This part closes the motor space of a wheel drive and carries the inboard rotor bearing. A spring-applied brake is bolted to it, and the brake's disc rubs directly on it. 72 a year.

From the shaft axis and the brake's mounting face (z = 0, motor side positive), in mm:
- Bearing 12 x 21 x 5 from z 2.5 to 7.5, with a wave washer (17 x 20.6) that needs 0.6 behind it.
- Brake: three M4 screws on radius 33 at 0, 120, 240 degrees; disc 57 across, 2 N m.
- Housing: shoulder at z 4.5 in a 94 bore, with M4 threads on radius 42 at the same angles.
- Motor leads cross at 180 degrees, up to 6.7 to either side, between radius 32 and 43.
- Windings and Hall sensors begin at z 5.5 outside radius 27, the rotor hub at z 9.
- The shaft, 10 mm here, passes through.

The brake decides the material: the face is a friction surface and must also hold M4 threads in a thin plate. I mill it from C45, 4.5 mm thick, which is 6 turns of thread and fits between the brake and the housing's shoulder.

The bearing needs more depth than that, so a 27 mm boss rises to z 7.5, inside the windings and short of the rotor hub. Its 21 mm seat starts at z 1.9, which leaves the wave washer its 0.6. The floor has a 16 mm hole for the shaft.

A full disc isn't needed out to the housing. The plate is 72 across, with three 14 mm ears that reach the 94 bore and centre it there. Each ear holds one housing screw, in line with a brake screw just inside it. A notch 14 wide at 180 degrees lets the leads past.

CAD program (CadQuery, mm):

```python
"""End shield. Carries the inboard rotor bearing; the brake's disc rubs on its flat face, which lies at z = 19 here, not at 0."""

import math
import cadquery as cq

CLEARANCE = {3: 3.4, 4: 4.5, 5: 5.5, 6: 6.6}
LEAD_IN = 0.5
BEARINGS = {"6801": (12, 21, 5), "6901": (12, 24, 6), "6805": (25, 37, 7)}
BRAKE_FACE = 19
BRAKE_BOLT_R = 33
SHIELD_T, SHIELD_D, SHIELD_DISC, SHIELD_EAR, SHIELD_BOLT_R, LEAD_NOTCH = 4.5, 94, 72, 14, 42, 7
SHIELD_BACK = BRAKE_FACE + SHIELD_T
ROTOR_BEARINGS = (21.5, 50)
WAVE_GAP = 0.6
PLAY = 0.03
SEAT_FIT = 0.02
ROTOR_SEATS = (BEARINGS["6801"][1], BEARINGS["6901"][1] - SEAT_FIT / 2)  # H7, floating; K7


def shield_section():
    seat, top, rim = ROTOR_SEATS[0] / 2, ROTOR_BEARINGS[0] + BEARINGS["6801"][2], (SHIELD_D - PLAY) / 2
    return [(8, BRAKE_FACE), (rim, BRAKE_FACE), (rim, SHIELD_BACK - LEAD_IN), (rim - LEAD_IN, SHIELD_BACK), (seat + 3, SHIELD_BACK), (seat + 3, top), (seat + LEAD_IN, top), (seat, top - LEAD_IN),
            (seat, ROTOR_BEARINGS[0] - WAVE_GAP), (8, ROTOR_BEARINGS[0] - WAVE_GAP)]


def brake_face():
    return cq.Workplane("XY", origin=(0, 0, BRAKE_FACE))


web = (
    brake_face()
    .circle(SHIELD_DISC / 2)
    .extrude(2 * SHIELD_T)
    .polarArray(SHIELD_DISC / 2, 0, 360, 3)
    .rect(30, SHIELD_EAR)
    .extrude(2 * SHIELD_T)
)
web = (
    web.edges("|Z")
    .filter(lambda e: math.hypot(e.Center().x, e.Center().y) < SHIELD_DISC / 2 + 1)
    .fillet(5)
)

# for the motor's leads
notch = (
    brake_face()
    .center(-(SHIELD_BOLT_R + 29.5) / 2, 0)
    .rect(SHIELD_BOLT_R - 29.5, 2 * LEAD_NOTCH)
    .extrude(SHIELD_T)
    .edges("|Z")
    .fillet(5)
)

brake_holes = brake_face().polarArray(BRAKE_BOLT_R, 0, 360, 3).circle(4 / 2).extrude(SHIELD_T)
shield_holes = brake_face().polarArray(SHIELD_BOLT_R, 0, 360, 3).circle(CLEARANCE[4] / 2).extrude(SHIELD_T)

shield = (
    cq.Workplane("XZ")
    .polyline(shield_section())
    .close()
    .revolve(360, (0, 0, 0), (0, 1, 0))
    .intersect(web)
    .cut(notch)
    .cut(brake_holes)
    .cut(shield_holes)
)

result = shield
```
